- As a breaker truck is racked in, this part spreads two levers, which open the shutters over live contacts.
- Datum: the truck's chassis front for y; z from the line midway between the levers' pivots.
- Pivots: z ±26. They stand at y 385 with the truck isolated and at y 185 in service, 200 mm further in.
- Each lever has a 20 mm nylon roller on a 60 mm arm that points rearward. Shut, the arms lean 8° toward the middle line; open, they must stand 24° away from it.
- After 52 mm of travel each lever must have turned at least 24° of its 32°, or the contacts strike the shutter.
- Isolated, the truck must not touch the rollers.
- Each roller presses with up to about 430 N.
- The truck's side offers M8 threads at y 215 and 368, z 0.
- 1200 a year.

Roller positions give the outline. Open, their inner sides are 80.8 mm apart, so that is the ramp's height. Shut, they leave 15 mm, so a nose 10 mm high enters between them; in the isolated position it clears each roller by 2.6 mm.

Between nose and full height the flanks rise at 30°. After 52 mm of travel they have turned the levers by 28°. A 20° slope would have managed only 15° and let the contacts hit the shutter.

The level part runs forward to y 200, 40 mm past the rollers' place in service. A 12 mm radius eases them over the heel.

Mild steel plate 6 mm thick is enough for nylon rollers. The ramp is laser cut, tumbled to smooth the running edge, and zinc plated. Two 9 mm holes fix it. It is symmetrical, so one piece serves both sides.

The part in CadQuery (millimetres):

```python
"""Ramp, drawn lying flat: x is the brief's y, and y is its z."""

import cadquery as cq
from math import radians, sin, tan

CLEAR = {3: 3.4, 4: 4.5, 5: 5.5, 6: 6.6, 8: 9, 10: 11, 12: 13.5}  # clearance hole by thread
SHUTTER_PIVOT_OFF = 26
SHUTTER_SWING = 16
ROLLER_ARM = 60
ROLLER_LEAD = 8
ROLLER_D = 20
RAMP_Y = (200, 441)
RAMP_T = 6
RAMP_SLOPE = 30
RAMP_NOSE = 5

RAMP_BOLTS = [(y, 0) for y in (215, 368)]
RAMP_HALF = SHUTTER_PIVOT_OFF + ROLLER_ARM * sin(radians(SHUTTER_SWING + ROLLER_LEAD)) - ROLLER_D / 2

heel = RAMP_Y[1] - (RAMP_HALF - RAMP_NOSE) / tan(radians(RAMP_SLOPE))
half = [(RAMP_Y[0], RAMP_HALF), (heel, RAMP_HALF), (RAMP_Y[1], RAMP_NOSE)]

result = (
    cq.Workplane("XY")
    .polyline(half + [(x, -y) for x, y in half[::-1]])
    .close()
    .extrude(RAMP_T / 2, both=True)
    .edges("|Z").edges("<<X[1]").fillet(12)  # heel
    .edges("|Z and <X").fillet(4)
    .edges("|Z and >X").fillet(3)  # nose
    .faces(">Z").workplane(origin=(0, 0, 0))
    .pushPoints(RAMP_BOLTS)
    .hole(CLEAR[8])
)
```
